Swinging between the cheeks of a robot's wrist, this housing carries the last gearbox and a 60 kg payload, with peaks of 500 N m about its tilt axis. From the wrist centre, y along the tilt axis and x toward the tool, a reducer drives it at y −34 (50 mm pilot, six M8 on 76 mm), a 72 × 9 mm bearing and a 72 × 7 mm seal support it between y 34 and 50, and the last gearbox with its shim sits at x 73 (78 mm spigot, eight M5 on 89 mm); a torque stay needs two M5, 16 mm apart, at x 56, z −56. The cheeks stand at y ±53, the drive reducer's fixed case, 124 mm across, reaches in to y −36, the wrist's body comes within 64 mm of the x axis at full tilt, and two 32 mm mitre gears meet inside in oil; the need is 2,000 a year.

The six M8 screws decide the material. They carry 500 N m by friction on a 38 mm radius. In aluminium I would tighten them to about 17 kN each, which holds 6 × 17 × 0.1 × 38 = 390 N m and slips. Ductile iron takes class 12.9 screws at about 28 kN, which hold about 640 N m.

The inside is two crossing passages, so the housing is sand cast round one core. The front passage is 34 mm wide, which lets a 32 mm mitre gear through.

Outside, a 100 mm cylinder lies along the tilt axis and ends at y 50, 3 mm from the cheek. A squarish neck leads to a round 100 mm head for the gearbox. The neck stops at y −32, short of the reducer's case, and the back of the head passes that case 1.4 mm away, so the raw casting must hold ±1 mm there. Behind the two M5 holes at y −41 the head is only 8.7 mm thick, and blind holes 10 mm deep, like the other six, would break out at its back. So these two are tapped right through, and their screws reach no more than 8 mm in, set in thread locker. A cast pad below carries the stay.

Pilot, bearing seat, spigot seat and pad are machined from four sides. Bearing and seal share one 72 mm bore, and a 65 mm relief behind it clears the bearing's inner ring.

The model, in CadQuery:

```python
"""Tilt housing."""

import math
import cadquery as cq

PITCH = {5: 0.8, 8: 1.25}
LEAD_IN = 0.5
LIGHT_PRESS = 0.015

REDUCER_5 = {"out": 34, "pilot": 50, "circle": 76}
REDUCER_6 = {"face": 74, "seat": 78, "case_circle": 89}
BEARINGS = {"6811": (55, 72, 9, 61)}
SET_SHIM = 1
TILT_R, TILT_SIDE, TILT_HEAD = 50, 50, 64
TILT_FACE = REDUCER_6["face"] - SET_SHIM
TILT_SEAL_START = 43
TILT_BEARING = TILT_SEAL_START - BEARINGS["6811"][2]
TORQUE_ARM_PAD = (56, 0, -56)
TORQUE_ARM_APART = 16


def gearbox_side():
    return cq.Workplane("XZ", origin=(0, -REDUCER_5["out"], 0))


def bearing_side():
    return cq.Workplane("ZX", origin=(0, TILT_SIDE, 0))


def head_face():
    return cq.Workplane("YZ", origin=(TILT_FACE, 0, 0))


def under(x, y, z):
    return cq.Workplane("YX", origin=(x, y, z))


def bored(place, d, depth, fit=True):
    """Round pockets. A fit is H7 and has a lead-in."""
    pocket = place.circle(d / 2).extrude(-depth)
    if fit:
        plane = place.plane
        pocket = pocket.union(
            cq.Workplane(obj=cq.Solid.makeCone(d / 2 + LEAD_IN, d / 2, LEAD_IN, plane.origin, plane.zDir * -1))
        )
    return pocket


def tapped(places, d, depth, through=False):
    holes = places.circle(d / 2).extrude(-depth)
    if not through:
        drill = places.circle((d - PITCH[d]) / 2).extrude(-depth - 2 * PITCH[d])
        holes = holes.union(drill)
    return holes


def pad(length, width, radius, depth, place, draft=3):
    """A cast pad whose top is the place."""
    grow = depth * math.tan(math.radians(draft))
    top = cq.Sketch().rect(length, width).vertices().fillet(radius)
    foot = cq.Sketch().rect(length + 2 * grow, width + 2 * grow).vertices().fillet(radius + grow)
    return place.placeSketch(top, foot.moved(cq.Location(cq.Vector(0, 0, -depth)))).loft(ruled=True)


def tilt_body():
    barrel = gearbox_side().circle(TILT_R).extrude(-(REDUCER_5["out"] + TILT_SIDE))
    head = (
        cq.Workplane("YZ")
        .polyline([(-32, 0), (-30, -46), (45, -46), (47, 0), (45, 46), (-30, 46)])
        .close()
        .extrude(TILT_HEAD + 2)
    )
    head = head.edges("|X").edges(">>Y[-2]").fillet(26)
    head = head.edges("|X").edges(">>Y[1]").fillet(16)
    flange = (
        cq.Workplane("XY")
        .polyline([(TILT_HEAD - 5, 0), (TILT_HEAD + 1, TILT_R), (TILT_FACE, TILT_R), (TILT_FACE, 0)])
        .close()
        .revolve(360, (0, 0, 0), (1, 0, 0))
    )
    arm_pad = pad(36, 20, 5, -TORQUE_ARM_PAD[2], under(*TORQUE_ARM_PAD))
    return barrel.union(head).union(flange).union(arm_pad)


def tilt_room():
    barrel = (
        cq.Workplane("XY")
        .polyline([(0, -21), (22, -21), (29, 30), (29, TILT_SIDE + 8), (0, TILT_SIDE + 8)])
        .close()
        .revolve(360, (0, 0, 0), (0, 1, 0))
        .faces("<Y")
        .edges()
        .fillet(4)
    )
    head = (
        cq.Workplane("XY")
        .polyline([(0, 0), (0, 17), (42, 17), (48, 24), (REDUCER_6["face"] + 8, 24), (REDUCER_6["face"] + 8, 0)])
        .close()
        .revolve(360, (0, 0, 0), (1, 0, 0))
    )
    return barrel.union(head)


TILT_SEATS = {
    "pilot": bored(gearbox_side(), REDUCER_5["pilot"], 5),
    "relief": bored(bearing_side(), 65, 19, False),
    "bearing": bored(bearing_side(), BEARINGS["6811"][1] - LIGHT_PRESS, TILT_SIDE - TILT_BEARING),
    "case": bored(head_face(), REDUCER_6["seat"], 4),
}
# At y -41 the head is only 8.7 thick: two of the gearbox's threads go right through, and their screws reach 8 in at most
TILT_HOLES = [
    tapped(gearbox_side().polarArray(REDUCER_5["circle"] / 2, 30, 360, 6), 8, 14),
    tapped(head_face().polarArray(REDUCER_6["case_circle"] / 2, -112.5, 225, 6), 5, 10),
    tapped(head_face().polarArray(REDUCER_6["case_circle"] / 2, 157.5, 45, 2), 5, 10, through=True),
    tapped(under(*TORQUE_ARM_PAD).pushPoints([(-TORQUE_ARM_APART / 2, 0), (TORQUE_ARM_APART / 2, 0)]), 5, 9),
    tapped(under(0, 9, -TILT_R), 5, 9),  # the last hole, under the cylinder, is a spare: no screw of the robot uses it
]

housing = tilt_body().cut(tilt_room())
for cutter in [*TILT_SEATS.values(), *TILT_HOLES]:
    housing = housing.cut(cutter)

result = housing
```
